A hand-launched model glider is pushed by a small propeller behind its wing. The datum is the face of the drive washer, on the shaft's axis, with distances running aft.

- The drive washer's face is 12 mm in diameter. It turns the propeller by friction.
- A 5 mm stem stands 17 mm out of it, threaded from 7 mm on. A 1 mm washer and a nut clamp the hub, and the nut needs at least 6 mm of stem.
- Seen from behind, the propeller turns clockwise and pushes the aircraft forward.
- Static thrust: 5.9 N, from 159 W at 19,000 rpm. Without load the motor reaches 24,400 rpm.
- The tail boom passes 81 mm from the axis. Leave at least 15 mm clear.
- It is used outdoors at 0 to 40 °C, and sold as a spare.
- 10,000 a year go into new aircraft.

The boom limits the radius to 66 mm, so I take a diameter of 127 mm and use three blades to absorb the power. The pitch is also 127 mm, which suits fast turning: 0.127 m x 19,000 / 60 = 40 m/s.

Glass-filled nylon, injection moulded, gives identical blades and so a good balance. Each blade weighs about 1.24 g, centred near 32 mm. At 19,000 rpm it pulls with about 157 N on 14 mm² near its root, or 11 MPa, which leaves ample margin at the unloaded speed.

The chord is widest, 15 mm, at 38 mm from the axis. The thickness falls from 2.8 mm in the hub to 1 mm at the tip. The blade angle is held to 45° near the root, where the true pitch would stand steeper.

The hub is 14 mm across, which covers the drive washer, and 9 mm long, which leaves 7 mm of stem for the nut. Its bore opens from 5.1 to 5.3 mm toward the drive washer, as draft.

CAD program (FreeCAD, mm):

```python
"""Propeller."""

import math
import FreeCAD as App
import Part
from FreeCAD import Vector

HUB_L = 9
HUB_BORE = 5.1
BLADES = 3
PROP_PITCH = 127
BOSS_D = 14
BLADE = [(4.5, 6, 2.8), (10, 8, 2.5), (18, 11.5, 2.1), (28, 14.5, 1.8), (38, 15, 1.6), (48, 13.5, 1.4), (57, 10, 1.2), (63.4, 5, 1)]  # radius, chord, thickness
ROOT_ANGLE = 45  # the steepest that a blade stands


def blade_plane(radius):
    """The plane of a blade's section: its x runs aft along the chord, its y to the flat face."""
    angle = min(math.atan(PROP_PITCH / (2 * math.pi * radius)), math.radians(ROOT_ANGLE))
    x_dir = Vector(0, math.cos(angle), math.sin(angle))
    y_dir = Vector(0, -math.sin(angle), math.cos(angle))
    return App.Placement(Vector(radius, 0, HUB_L / 2), App.Rotation(x_dir, y_dir, Vector(1, 0, 0), "ZXY"))


def blade_section(radius, chord, thickness):
    outline = [(0.5, 0.1), (0.15, 0.3), (-0.25, 0.32), (-0.46, 0.2), (-0.5, -0.05), (-0.42, -0.42), (-0.18, -0.68), (0.17, -0.56), (0.5, 0.1 - 0.5 / thickness)]
    plane = blade_plane(radius)
    points = [plane.multVec(Vector(u * chord, v * thickness, 0)) for u, v in outline]
    curve = Part.BSplineCurve()
    curve.interpolate(Points=points, Parameters=[0.0, 3.0, 6.0, 8.0, 9.0, 10.0, 12.0, 15.0, 18.0])
    return Part.Wire([curve.toShape(), Part.LineSegment(points[-1], points[0]).toShape()])


blade = Part.makeLoft([blade_section(*row) for row in BLADE], True, False, False, 8)

propeller = Part.makeCone(BOSS_D / 2, BOSS_D / 2 - 0.1, HUB_L)
propeller = propeller.multiFuse([blade.rotated(Vector(0, 0, 0), Vector(0, 0, 1), i * 360 / BLADES) for i in range(BLADES)])
propeller = propeller.cut(Part.makeCone(HUB_BORE / 2 + 0.1, HUB_BORE / 2, HUB_L))

result = propeller.removeSplitter()
Part.show(result)
```
